This deck tops a spin coater's cabinet, hangs the 12,000 rpm spindle and carries the bowl block flat on its top. Origin: spindle axis, x right, y rearward, mm.

- Spindle from below: nose 43.96, four M5 threads at radius 35, on the axes.
- Posts below: M6 threads at (±52, ±47).
- Wall flanges, 1.21 thick, flush with the top. Left: reaches x = -150, holes at x = -160, y = ±43 and ±129. Rear: reaches y = 158.5, holes at y = 164.5, x = ±43 and ±129. Right: reaches x = 150, has open notches 8 wide for the block's screws, and must slide out.
- Block's M4 screws: (±160, ±150). The left two have nuts, 8 across, under the flange. The block's underside has pockets, 10 across and 3 deep, over the eight screws of the left and rear flanges.
- Passing through: drain fitting, 20 across, (-50, 111); exhaust collar, 30, (44.5, 85); lid switch, 15, (-109, -109).
- Spindle's earth lead, from below: M4 screw with a toothed washer, 8 across, at (-60, 80).

A hand presses the spindle with 150 N. Sway must stay above 200 Hz. Solvent may drip. 200 a year.

Sway decides this part. A 9.53 mm plate of 6061-T6 ties the spindle to four posts and, by eight M4 screws, to the left and rear walls. I estimate 215 to 245 Hz, which has to be measured.

The outline is laser cut, the rebates, register and wells are routed, and the plate is anodised, but for masked spots on its underside, under the earth lead's washer and round the bore where the spindle seats, as the film insulates. A 44 mm bore centres the spindle's nose with 0.04 mm of play.

The bowl block must lie flat. Left and rear flanges therefore sink into rebates 1.21 mm deep, and the M5 and M6 heads sit 0.3 mm below the top. The eight M4 heads stand 2.2 mm above it, in the block's pockets. The right rebate is 2 mm deep, so that flange has 0.8 mm of air and slides out.

As the right wall comes off, the block's right screws need threads in the deck, whose right edge therefore runs from y = -155 to 157. On the left, the plate stops short of the wall's nuts.

Four windows of 62 x 72 mm save 0.45 kg; the lid switch hangs through the front left one.

CAD program (build123d, mm):

```python
"""Motor plate. The cabinet's deck: it ties the spindle to the left and rear walls, to keep its sway above top speed, and it carries the chamber."""

from math import cos, radians, sin, sqrt
from build123d import *

CLEAR = {3: 3.4, 4: 4.5, 5: 5.5, 6: 6.6, 8: 9}
WIDTH = 340
DEPTH = 500
REAR = 178
SHEET = 1.21
DECK_FLANGE = 20
EXHAUST_AT = (-44.5, 27)
DRAIN_AT = (50, 22)
CHAMBER_SCREWS = [(x, y) for x in (-160, 160) for y in (-150, 150)]
GUTTER_R = 122
DRAIN_XY = (-DRAIN_AT[0], sqrt(GUTTER_R**2 - DRAIN_AT[0] ** 2))
STANDPIPE_XY = (-EXHAUST_AT[0], 85)
MOTOR_PLATE_T, PLATE_HALF_W, PLATE_SPAN, PLATE_CORNER = 9.53, 166, (-145, 169.5), 3
PLATE_NOTCH, PLATE_EAR_X, PLATE_EAR_SPAN = (-152, 142), 144, (-155, 157)  # past the left wall's nut; under the chamber's right screws
PLATE_WINDOW, PLATE_WINDOWS = (62, 72, 10), [(x, y) for x in (-104, 104) for y in (-94, 106)]
PLATE_DRAIN_HOLE, PLATE_STANDPIPE_HOLE, PLATE_BOND_AT = 26, 35, (-60, 80)
REBATE_X, REBATE_Y, PANEL_REBATE = WIDTH / 2 - DECK_FLANGE - 0.5, REAR - DECK_FLANGE, 2  # for the cabinet's flanges; the right panel's lies free
DECK_SCREW_ROW = (-129, -43, 43, 129)
DECK_SCREW_X = -160
DECK_SCREW_Y = 164.5
LEFT_DECK_SCREWS, REAR_DECK_SCREWS = [(DECK_SCREW_X, y) for y in DECK_SCREW_ROW], [(x, DECK_SCREW_Y) for x in DECK_SCREW_ROW]
DECK_SCREWS = LEFT_DECK_SCREWS + REAR_DECK_SCREWS
POSTS = [(x, y) for x in (-52, 52) for y in (-47, 47)]
POST_WELL, HOUSING_WELL = (12, 3.6), (10, 5.3)  # for the screws' heads: diameter and depth
NOSE_D = 44
BOLT_R = 35


def circle_of(radius, count, start=0):
    return [(radius * cos(radians(start + 360 * i / count)), radius * sin(radians(start + 360 * i / count))) for i in range(count)]


HOUSING_SCREWS = circle_of(BOLT_R, 4)
RIGHT_CHAMBER_SCREWS = CHAMBER_SCREWS[2:]
BELOW = (Align.CENTER, Align.CENTER, Align.MAX)


def outline(*corners, plane=Plane.XY):
    """A polygon; a third number rounds that corner."""
    with BuildSketch(plane) as sketch:
        turn = sum(a[0] * b[1] - a[1] * b[0] for a, b in zip(corners, corners[1:] + corners[:1]))
        Polygon(*[c[:2] for c in (corners if turn > 0 else corners[::-1])], align=None)
        for corner in corners:
            if len(corner) == 3:
                fillet(sketch.vertices().sort_by_distance((*corner[:2], 0))[0], corner[2])
    return sketch.sketch


def spots(points, z=0, turn=Location()):
    return [Pos(x, y, z) * turn for x, y in points]


def bore(places, d, depth):
    """Flat-bottomed holes."""
    with Locations(*places):
        Cylinder(d / 2, depth, align=BELOW, mode=Mode.SUBTRACT)


def motor_plate_blank():
    (front, rear), (notch_x, notch_y), (ear_front, ear_rear) = PLATE_SPAN, PLATE_NOTCH, PLATE_EAR_SPAN
    corners = [(-PLATE_HALF_W, front), (PLATE_EAR_X, front), (PLATE_EAR_X, ear_front), (PLATE_HALF_W, ear_front), (PLATE_HALF_W, ear_rear),
               (PLATE_EAR_X, ear_rear), (PLATE_EAR_X, rear), (notch_x, rear), (notch_x, notch_y), (-PLATE_HALF_W, notch_y)]
    with BuildPart() as blank:
        with BuildSketch():
            add(outline(*[(x, y, PLATE_CORNER) for x, y in corners]))
            with Locations(*PLATE_WINDOWS):
                RectangleRounded(*PLATE_WINDOW, mode=Mode.SUBTRACT)
        extrude(amount=MOTOR_PLATE_T)
        for middle, d in ((DRAIN_XY, PLATE_DRAIN_HOLE), (STANDPIPE_XY, PLATE_STANDPIPE_HOLE)):
            bore(spots([middle], MOTOR_PLATE_T), d, MOTOR_PLATE_T)
    return blank.part


with BuildPart() as plate:
    add(motor_plate_blank())
    for turn, edge, depth in ((0, REBATE_X, PANEL_REBATE), (90, REBATE_Y, SHEET), (180, REBATE_X, SHEET)):
        with Locations(Rot(0, 0, turn) * Pos(edge, 0, MOTOR_PLATE_T)):
            Box(DECK_FLANGE, DEPTH, depth, align=(Align.MIN, Align.CENTER, Align.MAX), mode=Mode.SUBTRACT)
    bore([Pos(0, 0, MOTOR_PLATE_T)], NOSE_D, MOTOR_PLATE_T)
    for points, d, (well, depth) in ((POSTS, CLEAR[6], POST_WELL), (HOUSING_SCREWS, CLEAR[5], HOUSING_WELL)):
        with Locations(*spots(points, MOTOR_PLATE_T)):
            CounterBoreHole(d / 2, well / 2, depth)
    bore(spots([*DECK_SCREWS, *RIGHT_CHAMBER_SCREWS, PLATE_BOND_AT], MOTOR_PLATE_T), 4, MOTOR_PLATE_T)  # M4 through

result = plate.part
```
